Track wheels of a toy robot are made of two discs, face to face on one axle. This is the plain disc. Measure from the face where the two meet.

- Axle: cross-shaped, 4.2 mm across, arms 1.5 mm; it drives the disc. On the discs nearer the robot, a spacer on it touches 4 mm from the datum.
- The track's links are to run with their hinge pins 17.9 mm from the axle's centre. They rest on round cheeks of 3.6 mm radius, out to 4 mm on each side of the datum.
- Each link has a central lug, 2.2 mm wide, that reaches in to 12.7 mm radius and narrows to 0.6 mm at its crest. The discs must guide it, and catch it again when it comes 1.5 mm off the middle.
- Load: up to 3 N on the rim, 2 N sideways from the lugs.
- 3.0 mm holes for kit pegs are welcome.
- 300,000 a year.

The rim's size follows from the links: 17.9 less the cheek's 3.6 is 14.3, so the disc is 28.5 across. Next to the datum it steps down to 24.7 for a width of 1.2. Two discs together then form a groove 2.4 wide for the 2.2 lug, with nearly 0.4 mm left under its crest. A 0.6 chamfer on each edge opens the groove to 3.6, and (3.6 - 0.6) / 2 gives the 1.5 of capture asked for.

Loads are small, so ABS will do. The outer face is dished by 1.5, which leaves a 2.5 web, a 1.3 rim and a 7.2 hub. Six bosses on a 9 radius hold the peg holes.

The cross hole has 0.1 of play and two crush pads at half the disc's width, so it grips the axle and can still be pulled off. It is injection moulded and parted in the rim.

CAD program (FreeCAD, mm):

```python
"""Wheel. Two stand back to back, and guide the links' lugs in the groove between their rims."""

import math
import FreeCAD as App
import Part
from FreeCAD import Vector

HOLE = 3
LEAD = 0.3
AXLE = 4.2
AXLE_ARM = 1.5
CROSS_PLAY, GRIP, GRIP_W, GRIP_L = 0.1, 4.1, 0.9, 0.6
HUB_D = 7.2
WHEEL_D, WHEEL_W, WHEEL_RIM, WHEEL_DISH = 28.5, 4, 1.3, 1.5
WHEEL_HOLES_R, WHEEL_BOSS = 9, 6.2
NOTCH_R = 12.5
NOTCH_W = 1.2
GROOVE_LEAD = 0.6  # chamfer on each edge of the groove


def polar(r, angle):
    return r * math.cos(math.radians(angle)), r * math.sin(math.radians(angle))


def disc(d, z0, z1, x=0, y=0):
    return Part.makeCylinder(d / 2, z1 - z0, Vector(x, y, z0))


def bar(length, width, z0, z1):
    return Part.makeBox(length, width, z1 - z0, Vector(-length / 2, -width / 2, z0))


def core(d, z0, z1):
    """A disc with its seam between the arms of the cross."""
    return disc(d, z0, z1).rotated(Vector(0, 0, 0), Vector(0, 0, 1), 45)


def cross(play, z0, z1):
    """The section of the kit's axle, with play."""
    arms = bar(2 * AXLE, AXLE_ARM + play, z0, z1).fuse(bar(AXLE_ARM + play, 2 * AXLE, z0, z1))
    return arms.removeSplitter().common(core(AXLE + play, z0, z1))


def grip_pads(z, length):
    """Two pads, along x, that bear on opposite tips of an axle."""
    z0, z1 = z - length / 2, z + length / 2
    return bar(AXLE + 1, GRIP_W, z0, z1).cut(core(GRIP, z0 - 1, z1 + 1))


def cross_hole(z0, z1, pads_z=0.0, pads_l=GRIP_L):
    return cross(CROSS_PLAY, z0, z1).cut(grip_pads(pads_z, pads_l))


bosses = [polar(WHEEL_HOLES_R, a) for a in range(0, 360, 60)]

wheel = disc(WHEEL_D, NOTCH_W, WHEEL_W)
wheel = wheel.makeChamfer(LEAD, [e for e in wheel.Edges if e.CenterOfMass.z > WHEEL_W - 0.01])
wheel = wheel.makeChamfer(GROOVE_LEAD, [e for e in wheel.Edges if e.CenterOfMass.z < NOTCH_W + 0.01])
wheel = wheel.fuse(disc(2 * NOTCH_R - 0.3, 0, NOTCH_W)).removeSplitter()

floor = WHEEL_W - WHEEL_DISH
dish = disc(WHEEL_D - 2 * WHEEL_RIM, floor, WHEEL_W)
dish = dish.cut(disc(HUB_D, floor, WHEEL_W))
for x, y in bosses:
    dish = dish.cut(disc(WHEEL_BOSS, floor, WHEEL_W, x, y))
wheel = wheel.cut(dish)

for x, y in bosses:
    wheel = wheel.cut(disc(HOLE, 0, WHEEL_W, x, y))
wheel = wheel.cut(cross_hole(0, WHEEL_W, WHEEL_W / 2))

result = wheel.removeSplitter()
Part.show(result)
```
